Two thin plastic shells of a drone's body meet edge to edge, and this piece backs their seam round the nose and lines them up. Measured from the body's centre in the seam plane, the shells' inner face crosses the nose at 244 mm. Below the seam it leans inward by 17 degrees in the middle of the nose and by 12 beside it, above the seam by about 10, and runs out on each side into a half-round stub of 22 mm inner radius, whose axis lies 30 degrees off the nose. This piece lines the stub's flank towards the nose; a like strip, which backs the next stretch of the seam, lines the other. A 39 mm arm tube sleeve is lowered into each stub after this piece is in place, and widens into a rim from 265 mm outward. Rain and the shells' thermal growth act on the seam. The maker needs 80 a year.

The piece is a thin band that follows a double-curved wall, and only 80 are needed. Sintered PA12 gives that shape without a tool; it is built on end.

The band is 1.2 mm thick and stands 0.2 mm off the wall for an elastic glue line. It laps 12 mm onto each shell. Its upper half mirrors the lower one, and the glue fills the difference in lean, which reaches about 1.5 mm at the upper edge in the middle.

Along the stubs the lap drops to 6 mm. There the inside of the band is at 20.6 mm radius, so its upper edge and that of the strip across the stub stand 39.4 mm apart and the 39 mm sleeve just passes. With 12 mm they would stand 33.5 mm apart and block it. The ends stop at 264 mm, short of the rim.

The model, in build123d:

```python
"""Nose strip."""

import functools
import math
from build123d import *

ARM_ANGLES = [150, 90, 30, 330, 270, 210]  # rotors 1 to 6, clockwise from the front right
WALL = 2
WAIST = [(-247, 0), (-244, 43), (-226, 84), (-192, 115), (-144, 129), (-78, 130), (0, 130), (80, 130), (150, 130), (205, 130), (239, 112), (248, 60), (248, 0)]
LOWER_LEAN, BILGE_R, BELLY_Z = 12, 16, -71
CHIN_X, CHIN_LEAN = -246, 17  # the flat under the nose
STUB_D, STUB_END, STUB_BLEND = 48, 284.5, 8
SKIRT = 38
STRIP_T, STRIP_GLUE, STRIP_LAP, STRIP_STUB_LAP, STRIP_END = 1.2, 0.2, 12, 6, 264


def along_arm(angle, r, across=0):
    a = math.radians(angle)
    return r * math.cos(a) - across * math.sin(a), r * math.sin(a) + across * math.cos(a)


def block(x0, x1, y0, y1, z0, z1):
    return Solid.make_box(x1 - x0, y1 - y0, z1 - z0, Plane((x0, y0, z0)))


def rod(d, start, way, length):
    return Solid.make_cylinder(d / 2, length, Plane(start, z_dir=way))


DOWN = (Align.CENTER, Align.CENTER, Align.MAX)


@functools.cache
def waist(steps):
    """Points round the widest line with their outward directions, as complex numbers, from the tail over +y; WAIST is the spline's control polygon."""
    poles = [complex(x, y) for x, y in WAIST[::-1]] + [complex(x, -y) for x, y in WAIST[1:-1]]
    points = []
    for k in range(len(poles)):
        a, b, c, d = (poles[(k + i) % len(poles)] for i in (-1, 0, 1, 2))
        for t in (i / steps for i in range(steps)):
            way = (c - a) + 2 * t * (a - 2 * b + c) + t * t * (d - a + 3 * (b - c))
            points.append(((a + 4 * b + c + 3 * t * (c - a) + 3 * t * t * (a - 2 * b + c) + t ** 3 * (d - a + 3 * (b - c))) / 6, -1j * way / abs(way)))
    return points


CHIN = Plane((CHIN_X, 0, 0), x_dir=(0, 1, 0), z_dir=(-math.cos(math.radians(CHIN_LEAN)), 0, -math.sin(math.radians(CHIN_LEAN))))


@functools.cache
def lower_body(inset):
    """The solid inside the belly: leaning sides, a round bilge and a flat floor."""
    lean = math.radians(LOWER_LEAN)
    r, centre_z = BILGE_R - inset, BELLY_Z + BILGE_R
    centre_in = BILGE_R / math.cos(lean) - centre_z * math.tan(lean)
    ring = lambda inward, z: Wire([Edge.make_spline([Vector((q := p - out * inward).real, q.imag, z) for p, out in waist(2)], periodic=True, parameters=list(range(len(waist(2)) + 1)))])
    bilge = [ring(centre_in - r * math.cos(a), centre_z - r * math.sin(a)) for a in (lean + (math.pi / 2 - lean) * k / 4 for k in range(5))]
    rim = ring(inset / math.cos(lean) - SKIRT * math.tan(lean), SKIRT)
    return Solid(Shell([Face(rim), *Shell.make_loft([rim, bilge[0]]).faces(), *Shell.make_loft(bilge).faces(), Face(bilge[-1])]))


def with_stubs(body, inset, end):
    """A body with its six stubs, blended in."""
    whole = body.fuse(*[rod(STUB_D - 2 * inset, (*along_arm(a, 90), 0), (*along_arm(a, 1), 0), end - 90) for a in ARM_ANGLES])
    side = max(whole.faces(), key=lambda f: len(f.inner_wires()))
    return whole.fillet(STUB_BLEND + inset, [e for w in side.inner_wires() for e in w.edges()])


@functools.cache
def lower_form(inset, end):
    chin = CHIN.offset(-inset) * block(-90, 90, -90, 90, 0, 40)
    return with_stubs(lower_body(inset), inset, end).cut(chin)


@functools.cache
def seam_band():
    """The lower halves of the six strips, a glue line inside the belly's wall."""
    with BuildPart(mode=Mode.PRIVATE) as band:
        add(lower_form(WALL + STRIP_GLUE, STUB_END))
        Cylinder(STRIP_END, STRIP_LAP, rotation=(0, 0, ARM_ANGLES[0]), align=DOWN, mode=Mode.INTERSECT)
        add([Rot(0, 0, a) * block(60, STUB_END, -STUB_D / 2, STUB_D / 2, -STUB_D, -STRIP_STUB_LAP) for a in ARM_ANGLES], mode=Mode.SUBTRACT)
        add(lower_form(WALL + STRIP_GLUE + STRIP_T, STUB_END), mode=Mode.SUBTRACT)
    return band.solids()


angle = 180

half = min(seam_band(), key=lambda solid: solid.center().get_angle(Vector(along_arm(angle, 1))))
skin = half.faces().sort_by(Axis.Z)[:-1]
with BuildPart(mode=Mode.PRIVATE) as strip:
    add(Solid(Shell([*skin, *[face.mirror(Plane.XY) for face in skin]])))

result = strip.part
```
